Sixteen pump stages stand on each other at 21 mm pitch, and your part is the casing of one. It must take the swirl out of 30 l/min and lead the water inward to the next impeller's eye, 29 mm across.

Heights are from the underside of the stage's floor plate, which is 2 mm thick and 67.8 mm across; your part clamps its edge. The impeller is 60 mm across and turns anticlockwise seen from above. Its back face is at 10.3 mm and may rise 0.8 mm. A 17.5 mm hub, with a 1 mm fillet at its root, passes on upward.

The stages must centre on each other. The lowest goes over a 68 mm pilot, and the top one enters a socket 68.4 mm wide and 1 mm deep. A tube with a 71 mm clear opening slides over them all.

The pump head is screwed 1.3 mm past touching, which should clamp the stack with 3.5 kN. Test pressure is 10.2 bar, in sandy water. Yearly need: 320,000.

Casing, baffle and return vanes come out of the mould as one polycarbonate piece, which pays at 320,000 a year. The inside drafts both ways from the baffle, where the mould halves meet.

The wall is 70.6 mm across, to pass the tube's 71 mm opening, and about 2.6 mm thick. A 1 mm skirt fits over the rim below with 0.1 mm of play a side. Beside the floor plate the wall thins to 1.1 mm: with no help from its neighbours, 10.2 bar there gives 1.02 × 34.2 / 1.1 = 32 MPa.

Each piece is moulded 0.08 mm too high. Sixteen of them take up the head's 1.3 mm, and that makes the clamping force.

Water rises through a 3 mm gap round the baffle. Seven vanes carry the baffle from the wall and curve inward with the swirl. A collar at 11.1 mm stops the impeller after its 0.8 mm. The 18.1 mm bore limits leakage along the hub, and its mouth widens to clear the hub's fillet.

The model, in build123d:

```python
"""Diffuser. Its wall has a rebate for the plate and the rim below, and draft inside both ways from the baffle.
At its free height it reaches into the plates that it presses on."""

from math import cos, radians, sin
from build123d import *

STAGE_H = 21
STAGE_R = 35.3
STAGE_WALL = 2.8
NEST_R = 34.1
NEST_H = 1
NEST_PLAY = 0.1
PLATE_T = 2
HUB_D = 17.5
HUB_GAP = 0.3
VANE_Z = 5.5
VANE_H = 3
DISC_T = 1.8
RETURNS, RETURN_T, BAFFLE_R, BAFFLE_Z, FLOAT = 7, 1.6, 29.5, 12.3, 0.8
RETURN_PATH = ((33.2, 0), (24, 28), (14, 44))  # radius and angle
DRAFT = 0.75
STAGE_SQUEEZE = 0.08  # a diffuser is moulded so much higher than it stands when clamped


def polar(r, angle, *z):
    return (r * cos(radians(angle)), r * sin(radians(angle)), *z)


def section(points):
    """Half section through (radius, z) points."""
    with BuildSketch(Plane.XZ) as half:
        Polygon(*points, align=None)
    return half.sketch


def vanes(path, thickness, count):
    with BuildLine() as line:
        ThreePointArc(*[polar(*p) for p in path])
    with BuildSketch() as outline, PolarLocations(0, count):
        SlotArc(line.edge(), thickness)
    return outline.sketch


bore, stop = HUB_D / 2 + HUB_GAP, VANE_Z + VANE_H + DISC_T + FLOAT
lean, inner, neck, rebate = sin(radians(DRAFT)), STAGE_R - STAGE_WALL, STAGE_H - NEST_H - 0.2, NEST_R + NEST_PLAY
foot, rim = PLATE_T - STAGE_SQUEEZE / 2, STAGE_H + STAGE_SQUEEZE / 2
with BuildPart() as diffuser:
    revolve(section([(rebate, -NEST_H), (STAGE_R - 0.05, -NEST_H), (STAGE_R, PLATE_T), (STAGE_R - lean * (neck - PLATE_T), neck),
                     (NEST_R, neck), (NEST_R, rim), (inner + lean * (rim - BAFFLE_Z), rim), (inner, BAFFLE_Z),
                     (inner + lean * (BAFFLE_Z - foot), foot), (rebate - 0.03, foot)]))
    revolve(section([(bore, stop + 0.6), (bore + 0.8, stop), (bore + 2.3, stop), (bore + 2.5, BAFFLE_Z), (BAFFLE_R, BAFFLE_Z),
                     (BAFFLE_R, BAFFLE_Z + PLATE_T), (bore + 0.05, BAFFLE_Z + PLATE_T)]))
    extrude(Pos(Z=BAFFLE_Z) * vanes(RETURN_PATH, RETURN_T, RETURNS), STAGE_H - BAFFLE_Z, taper=DRAFT)

result = diffuser.part
```
